Design the end piece for a belt tensioner. A U-shaped strap of 0.8 mm 304 stainless sheet lies round a motor's can, and an M3 screw at each of its two legs draws the motor along to tighten the belt. One of these pieces sits on the outer face of each leg and takes the screw.

Measured from the leg's end, its outer face and its lower edge:
- The leg is flat for 17.5 mm from its end and 11.5 mm wide.
- The screw comes in from the leg's end, parallel to the leg, 2.5 mm out from its face and 6.5 mm above its lower edge.
- The screw's tip stands 6 to 9 mm past the leg's end, depending on the motor's position, and must not bottom within that range.
- At one of the two legs the frame ends 5.2 mm out from the leg's face; nothing may stand beyond it.
- Pull: 18 N along the screw.
- The same piece must serve on both legs.
- Dry air, 45 °C at most; 400 a year.

With the screw only 2.5 mm from the strap, a plain block 5 mm thick puts the thread in its middle and stays 0.2 mm inside the frame's edge. It leaves 1 mm of metal on each side of an M3 thread. Being symmetrical about the screw, it fits either leg.

The block is milled from 304 flat bar, the strap's own material, and brazed on. Its face of 12.5 x 7 mm, with corners rounded 1.5 mm, gives about 86 mm² of joint. The 18 N pull shears that with 0.2 MPa, so a partly filled joint still holds. At 7 mm high it leaves 3 mm of strap below and 1.5 mm above for the braze to show.

Only the first 7 mm are threaded. The screw always engages at least 6 mm, two diameters. Behind the thread the hole opens to 3.4 mm, so the tip can run on to 9 mm, and the tap need not cut 12.5 mm of tough stainless.

The model, in FreeCAD:

```python
"""Tension lug.

The origin is the block's middle, on the screw's axis. The leg's end, where the screw comes in, is at x = -6.25,
its outer face at y = 2.5 or -2.5, depending on the leg, and its lower edge at z = -6.5.
"""

import math

import FreeCAD as App
import Part
from FreeCAD import Vector

LEFT = Vector(-1, 0, 0)
RIGHT = Vector(1, 0, 0)
LUG_W, LUG_D, LUG_H, LUG_R = 12.5, 5, 7, 1.5
LUG_THREAD = 7
CLEAR = {3: 3.4, 4: 4.5}


def bore(shape, points, outward, d, depth):
    """Through or flat-bottomed holes; a through thread is one at its major diameter."""
    inward = outward * -1
    for point in points:
        shape = shape.cut(Part.makeCylinder(d / 2, depth, point, inward))
    return shape


def drill(shape, points, outward, d, depth):
    """Blind holes that end in a 118 degree point."""
    shape = bore(shape, points, outward, d, depth)
    inward = outward * -1
    tip = d / 2 / math.tan(math.radians(59))
    for point in points:
        shape = shape.cut(Part.makeCone(d / 2, 0, tip, point + inward * depth, inward))
    return shape


lug = Part.makeBox(LUG_W, LUG_D, LUG_H, Vector(-LUG_W / 2, -LUG_D / 2, -LUG_H / 2))
lug = lug.makeFillet(LUG_R, [e for e in lug.Edges if abs(e.Length - LUG_D) < 1e-6])
lug = bore(lug, [Vector(-LUG_W / 2, 0, 0)], LEFT, 3, LUG_W)
lug = drill(lug, [Vector(LUG_W / 2, 0, 0)], RIGHT, CLEAR[3], LUG_W - LUG_THREAD)

result = lug
Part.show(result)
```
